At the end of each quadcopter arm this part grips a 30 mm tube and carries the motor's housing. With x outward from the motor's upright axis and heights from the tube's axis, the tube ends at x = 35 and has a level 4.1 mm cross hole at x = 0. The housing's open underside lies at height 19, with M3 threads at x = -32 and 48, 22.5 mm to each side, round a cavity from x = -38 to 54 and 35 mm wide; a flat electronic module of 49 × 30 mm inside it must be held from below. A tip fitting is screwed on from both sides at x = 42, and below the tube it reaches back to x = 23. The rotor pulls up with 95 N and twists with 3.4 N m about its axis. The motor must stay upright on the tube, in rain; 240 are needed a year.

Tube grip, housing floor and tip mounting must hold one alignment, so I mill them as one piece from 6061-T6. At 240 a year that needs no casting tool.

The sleeve is 36 mm outside, a 3 mm wall, and grips 75 mm of tube. The rotor's 3.4 N m becomes a couple of only 45 N over that length. A 1.5 mm slit and three M3 pinch screws close it. Their lug ends at x = 22, just short of the tip fitting. A 4 mm pin through sleeve and tube fixes the angle, so the motor stays upright even if the grip slackens.

Two D-shaped windows on each side lighten the sleeve and leave a 16 mm band for the pin. The 2 mm top plate closes the housing and carries the module. A pad 0.8 mm high enters the cavity with 0.1 mm of play and locates it. Two ears with 3.2 mm holes take the tip's screws.

The model, in CadQuery:

```python
"""Motor clamp."""

import math
import cadquery as cq

TUBE_D = 30
POD_D, POD_SPAN, POD_FLANGE, POD_PIN = 36, (-40, 35), (17, 19), 4
BOX_SPAN = (-40, 56)
BOX_W = 54
BOX_R = 8
BOX_WALL = 2
BOX_SCREWS = [(x, y) for x in (-32, 48) for y in (-22.5, 22.5)]
POD_LUG_W, POD_LUG_Z, POD_LUG_END, POD_PINCH, POD_PINCH_Z, POD_SLIT = 13, -28, 22, (-33, -8.5, 16), -23.5, 1.5
WINDOW_SPAN, WINDOW_H, EAR_AT, EAR_W, EAR_FACE, POD_FILLET, REGISTER_H = (8, 29), 24, 42, 11, 17.1, 3.2, 0.8
PRESS = 0.02


def block(x, y, z):
    """A box between two values on each axis."""
    return (
        cq.Workplane("XY")
        .box(x[1] - x[0], y[1] - y[0], z[1] - z[0], centered=False)
        .translate((x[0], y[0], z[0]))
    )


def lugged(x, y, z):
    """A round body along x with a lug, filleted where the two meet."""
    return (
        cq.Workplane(cq.Plane(origin=(x[0], 0, 0), xDir=(0, 0, 1), normal=(1, 0, 0)))
        .circle(r)
        .extrude(x[1] - x[0])
        .union(block(x, y, z))
        .edges("|X")
        .filter(lambda e: is_root(e.Center()))
        .fillet(POD_FILLET)
    )


def is_root(p):
    """Whether a point is a corner where a lug meets the round body."""
    return abs(math.hypot(p.y, p.z) - r) < 1e-4 and abs(p.y) > 1e-4


def box_room(play=0.0):
    return (BOX_SPAN[0] + BOX_WALL + play, BOX_SPAN[1] - BOX_WALL - play), (-17.5 + play, 17.5 - play)


def pod_windows():
    near, far, h = *WINDOW_SPAN, WINDOW_H / 2
    window = (
        block((near, far), (-POD_D, POD_D), (-h, h))
        .edges("|Y and >X").fillet(4)
        .edges("|Y and <X").fillet(11)
    )
    return window.union(window.translate((-near - far, 0, 0)))


r, (start, end), (under, top) = POD_D / 2, POD_SPAN, POD_FLANGE
width = (-BOX_W / 2, BOX_W / 2)

part = lugged(POD_SPAN, width, POD_FLANGE)
part = part.union(lugged((start, POD_LUG_END), (-POD_LUG_W / 2, POD_LUG_W / 2), (POD_LUG_Z, 0)))
part = part.union(block((end, BOX_SPAN[1]), width, POD_FLANGE))

# ears for the tip fitting
ears = (
    block((end, EAR_AT + EAR_W / 2), (-EAR_FACE, EAR_FACE), (-EAR_W / 2, EAR_W / 2))
    .edges("|Y and >X")
    .fillet(EAR_W / 2 - 0.1)
)
part = part.union(ears)
part = part.intersect(block(BOX_SPAN, width, (-50, 50)).edges("|Z").fillet(BOX_R))
part = part.union(block(*box_room(0.1), (top, top + REGISTER_H)).edges("|Z").fillet(4))

# tube bore, with a lead-in chamfer at its mouth; its seam lies in the slit
bore = (
    cq.Workplane("XY")
    .polyline([
        (start, 0),
        (start, TUBE_D / 2 + 0.5),
        (start + 0.5, TUBE_D / 2),
        (EAR_AT + EAR_W, TUBE_D / 2),
        (EAR_AT + EAR_W, 0),
    ])
    .close()
    .revolve(360, (0, 0, 0), (1, 0, 0))
    .rotate((0, 0, 0), (1, 0, 0), -90)
)
part = part.cut(bore).cut(pod_windows())
part = part.cut(block(POD_SPAN, (-POD_SLIT / 2, POD_SLIT / 2), (POD_LUG_Z, 0)))

pinch = cq.Workplane("XZ").pushPoints([(x, POD_PINCH_Z) for x in POD_PINCH])
part = part.cut(pinch.circle(3 / 2).extrude(-POD_LUG_W / 2))
part = part.cut(pinch.circle(3.4 / 2).extrude(POD_LUG_W / 2))

part = part.cut(cq.Workplane("XZ").circle((POD_PIN - PRESS) / 2).extrude(POD_D, both=True))
part = part.cut(cq.Workplane("XZ").center(EAR_AT, 0).circle(3.2 / 2).extrude(POD_D, both=True))
part = part.cut(
    cq.Workplane("XY", origin=(0, 0, under)).pushPoints(BOX_SCREWS).circle(3.4 / 2).extrude(top - under)
)

result = part
```
